The waist of our arm turns ±170° under control. Design the piece on the turning column that strikes a fixed pin just beyond that, from either side.

Heights are from the fixed base's top face, radii from the waist axis. The pin is 16 mm thick, stands at radius 123 mm and rises 19 mm. The column has a flat vertical face at radius 111 mm, 76 mm wide, ending 95 mm up. In it are an M8 thread at 70 mm and two 16 mm shear pins at 74 mm, 44 mm apart and 15 mm proud. Below 52 mm a round reducer case fills the space up to radius 110 mm.

A urethane channel, 16 mm inside, 17 mm long and with 2.5 mm walls, cushions the contact and is held by an M6 screw. The drive can push with 800 N m, which must do no damage. In a crash at full speed the piece may be spoilt, but must not break off. Yearly need: 200.

A flat dog hangs from the column's face, 1 mm clear of the reducer case. It is laser-cut from 15.88 mm S355, then drilled, tapped and painted. This steel bends a long way before it breaks, which the crash case needs; a hardened piece could snap.

The tip is 16 mm wide to fit the urethane channel. With the channel and half the pin, contact comes 18.5 mm off centre, or at ±171.3°.

The drive's push is 800/0.123 = 6.5 kN. It acts 36.5 mm below the neck's root, where the dog is 22 mm wide: 6,500 × 36.5/(15.88 × 22²/6) = 185 MPa, about half the yield strength. Fillets of 8 mm ease the step into the head.

The 72 mm head spans both shear pins. Its holes are 16.5 mm, so a replacement fits any column without matching. The pins take the shear, and the M8 screw only holds the dog against the face.

The model, in CadQuery:

```python
"""Stop dog, drawn flat: y points up from its lower end, which hangs 4 mm above the base's top face, and z points outward from the column's face.
DOG_Z and the heights in DOG_SCREWS and DOG_DOWELS count from the base's underside, 205 mm below its top face."""

import cadquery as cq

CLEAR = {3: 3.4, 4: 4.5, 5: 5.5, 6: 6.6, 8: 9, 10: 11, 12: 13.5, 16: 17.5}  # ISO 273, medium

DOG_T = 15.88
DOG_Z = 209
DOG_SCREWS = (219, 275)
DOG_TIP, DOG_NECK, DOG_HEAD, DOG_L = (16, 17), (22, 44), (72, 50), 88  # width, and height above its end
DOG_DOWEL = (16, 45)  # diameter and length
DOG_DOWELS = [(x, 279) for x in (-22, 22)]
DOG_PLAY = 0.5  # its dowels only take shear, so that any dog fits any turret

edge = [(width / 2, y) for width, y in ((DOG_TIP[0], 0), DOG_TIP, DOG_NECK, DOG_HEAD, (DOG_HEAD[0], DOG_L))]
dog = (
    cq.Workplane("XY")
    .polyline(edge + [(-x, y) for x, y in edge[::-1]])
    .close()
    .extrude(DOG_T)
)
dog = dog.edges("|Z").filter(lambda e: abs(e.Center().y - DOG_NECK[1]) < 0.1).fillet(8)
dog = dog.edges("|Z").filter(lambda e: abs(e.Center().x) > DOG_HEAD[0] / 2 - 1).fillet(4)

dog = (
    dog.faces(">Z")
    .workplane(origin=(0, 0, 0))
    # shoe thread
    .pushPoints([(0, DOG_SCREWS[0] - DOG_Z)])
    .hole(6)
    # screw hole
    .pushPoints([(0, DOG_SCREWS[1] - DOG_Z)])
    .hole(CLEAR[8])
    # dowel holes
    .pushPoints([(x, z - DOG_Z) for x, z in DOG_DOWELS])
    .hole(DOG_DOWEL[0] + DOG_PLAY)
)

result = dog
```
